A flat sheet of laser light has to fall on the edge of a turning wafer. Your part reaches out over the wafer from a post and holds the optics.

Datum is the middle of the light sheet, x pointing away from the post, heights from the post's top.
- Post: x = -75.5 to -63.5, 15 mm wide. Two M3 screws pass down into it at x = -70.5, y = ±4.6.
- Laser module: 4 mm across, 10 mm long, lying along x with its front at x = -61. It is turned until its fan lies level, then must stay put.
- Lens: 32 mm wide, 5 mm high, flat face at x = -19.5, 7.6 mm thick.
- Prism: 5 x 5 x 32 mm, centred on x = 0, turning the light downward.
- The sheet leaves 31 mm long in y and 4 mm wide.

A raised wafer passes 5.1 mm below the post's top, so nothing may hang below that level or drop. A thin lid will close the optics in. Clean room; the only load is its own weight; 300 a year.

The optics need one stiff, dark body that holds them in line. It is milled from 6061 and anodised black. At 6.2 mm it is as thin as the glass allows: 1 mm of floor and a room 5.2 mm deep for parts 5 mm high.

The room opens upward, away from the wafer, so the floor catches anything loose. Only a slit of 4 x 31 mm goes through it. The arm is 15 mm wide on the post and widens to 35 mm, which leaves 1.4 mm of wall beside the lens and prism.

The laser slides into a 4.05 mm bore, 3.5 mm above the underside, up to a step at x = -61. It can be turned there; an M2.5 set screw from the side then holds it.

The lens and prism are glued in. Nothing in the room stops them along x, so a gauge must hold the lens's flat face at x = -19.5 and the prism's middle at x = 0 until the glue is hard.

Three M2 threads for the lid are blind, with 1.5 mm of metal left below, so no chip or screw can come through over the wafer.

The part in OpenSCAD (millimetres):

```openscad
// Lamp arm, drawn upside down: z points down toward the wafer.
// The post's top, on which the arm lies, is at z = -22.8; the arm's upper face is at z = -29.

$fn = 96;

PITCH = 0.4;      // M2
CLEARANCE = 3.4;  // M3
OPTIC_L = 32;
PRISM = 5;
SLIT = [31, 3];
LAMP_POST = [-75.5, -63.5];
LAMP_POST_W = 15;
LAMP_SCREWS = [[-70.5, -4.6], [-70.5, 4.6]];
LAMP_TRAY = [-52, 5.5];
LAMP_W = 35;
LAMP_Z = [-29, -22.8];
LAMP_FLOOR = 1;
LAMP_NOSE = [11.5, 11];
LAMP_ROOM = [-60.2, 4.1];
LAMP_SLIT_W = 4;
LAMP_LID_SCREWS = [[-46, -12.5], [-46, 12.5], [7.5, 10]];
LAMP_LID_THREAD = 3.9;  // blind, as they lie over the wafer
LASER_X = -61;
LASER_D = 4;
LASER_SEAT_D = LASER_D + 0.05;
LASER_STOP_D = 3;
LASER_SCREW_X = -65;
LENS_X = -19.5;
LAMP_AXIS_Z = LAMP_Z[1] - LAMP_FLOOR - PRISM / 2;

low = LAMP_Z[0];
top = LAMP_Z[1];
eps = 0.01;

function core_drill(d, pitch) = round((d - pitch) * 20) / 20;
function mirrored(side) = [for (p = side) [p[0], -p[1]]];
function reversed(side) = [for (i = [len(side) - 1 : -1 : 0]) side[i]];

module round_outer(r) {
    offset(r = r) offset(delta = -r) children();
}

module round_inner(r) {
    offset(r = -r) offset(delta = r) children();
}

// A hole along +z that opens the face at z = 0.
module drill(d, depth) {
    translate([0, 0, -eps]) cylinder(d = d, h = depth + eps);
}

// A blind thread; its core hole runs on for the tap's lead.
module tap(d, depth, pitch = PITCH) {
    drill(core_drill(d, pitch), depth + 2 * pitch);
    drill(d, depth);
}

module lamp_outline(start) {
    post = LAMP_POST_W / 2;
    tray = LAMP_W / 2;
    side = [[start, post], [LAMP_POST[1] + 4, post], [LAMP_TRAY[0], tray], [LAMP_TRAY[1], tray]];
    round_inner(2.5) round_outer(2.5)
        polygon(concat(mirrored(side), [LAMP_NOSE], reversed(side)));
}

module room() {
    side = [
        [LAMP_ROOM[0], 3.5],
        [LENS_X - 2, OPTIC_L / 2 + 0.1],
        [LAMP_ROOM[1], OPTIC_L / 2 + 0.1]
    ];
    round_outer(1.6) polygon(concat(mirrored(side), reversed(side)));
}

difference() {
    translate([0, 0, low]) linear_extrude(top - low) lamp_outline(LAMP_POST[0]);

    translate([0, 0, low - eps]) linear_extrude(top - low - LAMP_FLOOR + eps) room();

    // slit
    translate([0, 0, low - eps]) linear_extrude(top - low + 2 * eps)
        round_outer(1.3) square([LAMP_SLIT_W, SLIT[0]], center = true);

    // laser: stop, seat and clamping screw
    translate([LAMP_POST[0], 0, LAMP_AXIS_Z]) rotate([0, 90, 0]) {
        drill(LASER_STOP_D, LAMP_ROOM[0] - LAMP_POST[0] + eps);
        drill(LASER_SEAT_D, LASER_X - LAMP_POST[0]);
    }
    translate([LASER_SCREW_X, 0, LAMP_AXIS_Z]) rotate([90, 0, 0])
        drill(2.5, LAMP_POST_W / 2 + eps);

    for (at = LAMP_SCREWS)
        translate([at[0], at[1], low]) drill(CLEARANCE, top - low + eps);
    for (at = LAMP_LID_SCREWS)
        translate([at[0], at[1], low]) tap(2, LAMP_LID_THREAD);
}
```
